The filler cap of a spraying drone's tank has a central hole that needs a removable plug, which lets air in as the tank empties but keeps the liquid from splashing out. From the cap's top face the hole is 26.4 mm across, narrowing to 26 mm at a depth of 12.7 mm; a bought duckbill valve, which fits a 6 mm hole and reaches 10 mm below its rim, does the breathing at 11 litres a minute. People pull the plug with wet gloves, and it sees sun, pesticide and vibration. Plan for 16,000 a year.

The plug must seal, hold on and come out by hand, with no other fastening, so it is one piece of soft silicone.

Its stem is 27.6 mm across at the top, about 1.2 mm more than the hole, and 11 mm long. That squeeze seals it and holds it against vibration. The tip is tapered to start it in the hole. A 46 mm head lies on the cap and stops it going through.

The valve sits in a 6 mm hole in a roof 4 mm thick. Below the roof the stem is hollow, 17 to 18 mm across, so the valve's lips can open freely. They end 1 mm below the cap's face, 10 mm up inside the stem, where sloshing liquid hardly strikes them.

A tab 18 mm wide and 4 mm thick reaches 17 mm beyond the head, long enough for a gloved finger and thumb. Flat on the cap, it would leave no gap for the finger, so it slopes up by 35° from the head's edge, which lifts its tip 12.6 mm off the cap. The soft tab bends further up as a thicker finger pushes in. The hollow widens toward its mouth, so the mould's core draws straight out.

The part in FreeCAD (millimetres):

```python
"""Vent plug. Carries a duckbill valve, which lets air in and no liquid out."""

import math
import FreeCAD as App
import Part
from FreeCAD import Vector

DRAFT = 1.0
DUCKBILL_HOLE = 6


def tan(degrees):
    return math.tan(math.radians(degrees))


def rect(width, height, radius, x=0, z=0, inset=0):
    """A wire round a rectangle with rounded corners at height z, moved in by inset."""
    a, b = width / 2 - radius, height / 2 - radius
    centres = [(x + a, b), (x - a, b), (x - a, -b), (x + a, -b)]
    arcs = [Part.makeCircle(radius - inset, Vector(u, v, z), Vector(0, 0, 1), 90 * k, 90 * k + 90)
            for k, (u, v) in enumerate(centres)]
    edges = []
    for arc, after in zip(arcs, arcs[1:] + arcs[:1]):
        edges.append(arc)
        edges.append(Part.makeLine(arc.valueAt(arc.LastParameter), after.valueAt(after.FirstParameter)))
    return Part.Wire(edges)


def turned(profile):
    """Revolves corners (radius, height) about the Z axis."""
    points = [Vector(r, 0, z) for r, z in profile]
    face = Part.Face(Part.makePolygon(points + points[:1]))
    return face.revolve(Vector(0, 0, 0), Vector(0, 0, 1), 360)


VENT_TOP = 9
TAB_SLOPE = 35
TAB_PLANE = App.Placement(Vector(-22, 0, 0), App.Rotation(Vector(0, 1, 0), TAB_SLOPE))  # the tab's underside, which rises off the cap to let a gloved finger in

tab = Part.makeLoft([rect(30, 18, 5, -7), rect(30, 18, 5, -7, 4, 4 * tan(DRAFT))], True, True)
tab = tab.transformed(TAB_PLANE.toMatrix())
tab = tab.common(Part.makeBox(60, 60, 30, Vector(-50, -30, 0)))  # the tab's root ends level with the head's underside

head = turned([(DUCKBILL_HOLE / 2, VENT_TOP), (22, VENT_TOP), (23, 0), (13.8, 0), (13.7, -9), (12, -11), (9, -11), (8.5, 5), (DUCKBILL_HOLE / 2, 5)])
rim = [e for e in head.Edges if isinstance(e.Curve, Part.Circle) and abs(e.Curve.Radius - 22) < 1e-4]
head = head.makeFillet(3, rim)

plug = head.fuse(tab).removeSplitter()

result = plug
Part.show(result)
```
